A grinder's column stands on three adjustable supports, two in front and one 300 mm behind them. Turning the rear one tilts the spindle until the work comes out flat, so it must respond to a degree or so of turn and then stay put.

Each support joins these, with heights from the base's machined deck:
- the column's foot, tapped M60 x 2 from 15 to 175
- a locknut M60 x 2 on top of the foot, 11 high
- an M30 bolt, 280 long, which passes down the support's middle into the deck and clamps it there.

A spanner must reach the support from above. At the front pair a wall rises 70 mm from the axis.

The head weighs 1.2 t and hangs about 500 mm ahead of the front pair, lifting the rear support with at most 11.8 kN x 500 / 300 = 20 kN. Coolant mist reaches them. 120 a year.

The support has to lift, and be held down, on one axis; otherwise tightening the bolt would bend the foot and spoil the setting. So it is a threaded sleeve with the bolt inside. It stands on the deck, the column rides on its thread, and bolt and locknut fix both.

With a pitch of 2 mm, one degree lifts the foot by 2 / 360 = 0.0056 mm. Over 300 mm that tilts the column by 0.019 mm/m.

The thread runs to 192 mm. Foot and locknut end at 186, which leaves 6 mm for adjustment. Above it is a hexagon 65 mm across flats and 24 mm high, 10 mm clear of the nut. The whole sleeve is 220 mm long, so 60 mm of the bolt enters the deck.

The 33 mm bore leaves π/4 x (57² - 33²) = 1,700 mm² at the thinnest section, three times that of the bolt. Even so, the setting moves as the bolt is tightened: at about 250 kN, usual for an M30 of class 8.8, the 15 mm below the foot shorten by 250,000 x 15 / (1,700 x 210,000) = 0.011 mm. That lowers the foot by at least as much as two degrees of turn. So the bolt is tightened to the same torque each time, and the work is judged only then.

It is turned from C45 hexagon bar, which provides the spanner flats without milling, and blackened.

The model, in build123d:

```python
"""Column sleeve."""

from math import acos, cos, pi, radians, sin, tan
from build123d import *

SLEEVE_D = 60
SLEEVE_L = 220
ADD = Mode.ADD
CUT = Mode.SUBTRACT
UP = (0, 0, 1)
RIGHT = (1, 0, 0)
FORE = (0, -1, 0)
AFT = (0, 1, 0)


def front(x, y, z):
    """A frame on a face that looks to the front: z out of the face, y up. Likewise right."""
    return Location(Plane((x, y, z), RIGHT, FORE))


def right(x, y, z):
    return Location(Plane((x, y, z), AFT, RIGHT))


def lift(z):
    return Pos(0, 0, z)


def spin(angle):
    return Location((0, 0, 0), UP, angle)


def polar(r, angle):
    return r * cos(radians(angle)), r * sin(radians(angle))


def circle(r, count, start=0):
    return [polar(r, start + 360 * k / count) for k in range(count)]


FLOOR = Location()
CLEARANCE = {4: 4.5, 5: 5.5, 6: 6.6, 8: 9, 10: 11, 12: 13.5, 14: 16, 16: 17.5, 30: 33}


def rounded_path(points, radii, closed):
    """Lines through the points, with an arc of the given radius at each corner."""
    stations = []
    for k, (p, r) in enumerate(zip(points, radii)):
        if not r:
            stations.append([p])
            continue
        a, b = (points[k - 1] - p).normalized(), (points[(k + 1) % len(points)] - p).normalized()
        half = acos(a.dot(b)) / 2
        stations.append([p + a * (r / tan(half)), p + (a + b).normalized() * (r / sin(half) - r), p + b * (r / tan(half))])
    edges = []
    for k, here in enumerate(stations):
        after = stations[(k + 1) % len(stations)][0]
        if len(here) == 3:
            edges.append(Edge.make_three_point_arc(*here))
        if (closed or k < len(stations) - 1) and (after - here[-1]).length > 1e-6:
            edges.append(Edge.make_line(here[-1], after))
    return Wire(edges)


def outline(corners):
    """A face from corners (u, v) or (u, v, radius)."""
    return Face(rounded_path([Vector(*c[:2]) for c in corners], [c[2] if len(c) > 2 else 0 for c in corners], True))


def prism(axis, section, span, mode=ADD, at=FLOOR):
    """Extrudes a section along x (drawn in y, z), y (drawn in x, z) or z (drawn in x, y)."""
    face = outline(section) if isinstance(section, list) else section
    frame = at * {"x": right(span[0], 0, 0), "y": front(0, span[1], 0), "z": lift(span[0])}[axis]
    extrude(face.moved(frame), span[1] - span[0], dir=Plane(frame).z_dir, mode=mode)


def disc(d, zs, mode=ADD, at=FLOOR):
    """A cylinder along z of the frame, or of each frame in a list."""
    add([Solid.make_cylinder(d / 2, zs[1] - zs[0], Plane(frame * lift(zs[0]))) for frame in (at if isinstance(at, list) else [at])], mode=mode)


def hexagon(flats, zs, mode=ADD, at=FLOOR):
    prism("z", circle(flats / 2 / cos(pi / 6), 6), zs, mode, at)


def turned(profile, mode=ADD, at=FLOOR, arc=360):
    """Revolves a section (r, z) about z; a part of a turn lies evenly about x."""
    revolve(outline(profile).moved(at * spin(-(arc % 360) / 2) * front(0, 0, 0)), Axis(at.position, Plane(at).z_dir), arc, mode=mode)


crest, root = SLEEVE_D / 2, SLEEVE_D / 2 - 1.5
with BuildPart() as p:
    turned([(0, 0), (root, 0), (crest, 1.5), (crest, SLEEVE_L - 28), (root, SLEEVE_L - 28), (root, SLEEVE_L), (0, SLEEVE_L)])
    hexagon(65, (SLEEVE_L - 24, SLEEVE_L))
    disc(CLEARANCE[30], (0, SLEEVE_L), CUT)

result = p.part
```
